A robot's front caster swivels on one upright stem, which is yours to design.

Measure from the lower end of the hole through the acetal yoke, just above the roller. That hole is 3.92 mm wide and 7.2 mm long, and the stem must stay fixed in it and not stand out below. A 0.8 mm washer lies on the yoke. Above it the ABS chassis has a plain bore of 4.15 mm from 8 to 19 mm, in which the stem turns. Over the bore there is a free space 9.2 mm wide and open toward the robot's front, up to 31 mm.

The caster must not drop out when someone lifts the robot, but it has to come off for service.

The roller touches the floor 10 mm behind the stem. It normally carries about 4 N; when the nose drops off a sill, allow 35 N, the robot's whole weight. Wet floors and hair are normal. We build 300,000 a year.

Wet floors call for stainless steel, and the two bores settle 4 mm: 0.08 mm tight in the yoke and 0.15 mm loose in the chassis.

With 35 N acting 10 mm behind, the stem bends under 350 N mm. A 4 mm round has a section modulus of 6.3 mm³, so the stress is 56 MPa, well within what 304 bears.

To hold the caster up, a groove 3.2 mm across and 0.65 mm wide starts at 19.2 mm, just above the chassis. It takes a standard clip that pulls off sideways. Beyond it, 1.35 mm of stem keeps the clip on, and the whole is 21.2 mm long.

A plain pin of this kind is cold headed from wire: the blow forms both pointed ends, and the groove is rolled, so no metal is cut away. The 0.3 mm points lead the stem into both bores.

CAD program (build123d, mm):

```python
"""Caster stem."""

from build123d import *

STEM_D = 4
STEM_Z = 25
SOCKET_TOP = 44
CLIP_Z, CLIP_BORE = SOCKET_TOP + 0.2, 3.2  # DIN 6799


def polygon(points, r=0):
    face = Face(Wire.make_polygon(points))
    face = face if face.normal_at().Z > 0 else Face(Wire.make_polygon(points[::-1]))
    return face.fillet_2d(r, face.vertices()) if r else face


def turned(profile, x=0, y=0):
    """A profile in (r, z), as points or as a sketch, revolved about the upright through x, y."""
    return Pos(x, y) * Solid.revolve(Plane.XZ * (polygon(profile) if isinstance(profile, list) else profile), 360, Axis.Z)


r, groove = STEM_D / 2, CLIP_Z - STEM_Z
with BuildPart() as stem:
    add(turned([(0, 0), (r - 0.3, 0), (r, 0.3), (r, groove), (CLIP_BORE / 2, groove), (CLIP_BORE / 2, groove + 0.65), (r, groove + 0.65), (r, groove + 1.7), (r - 0.3, groove + 2), (0, groove + 2)]))

result = stem.part
```
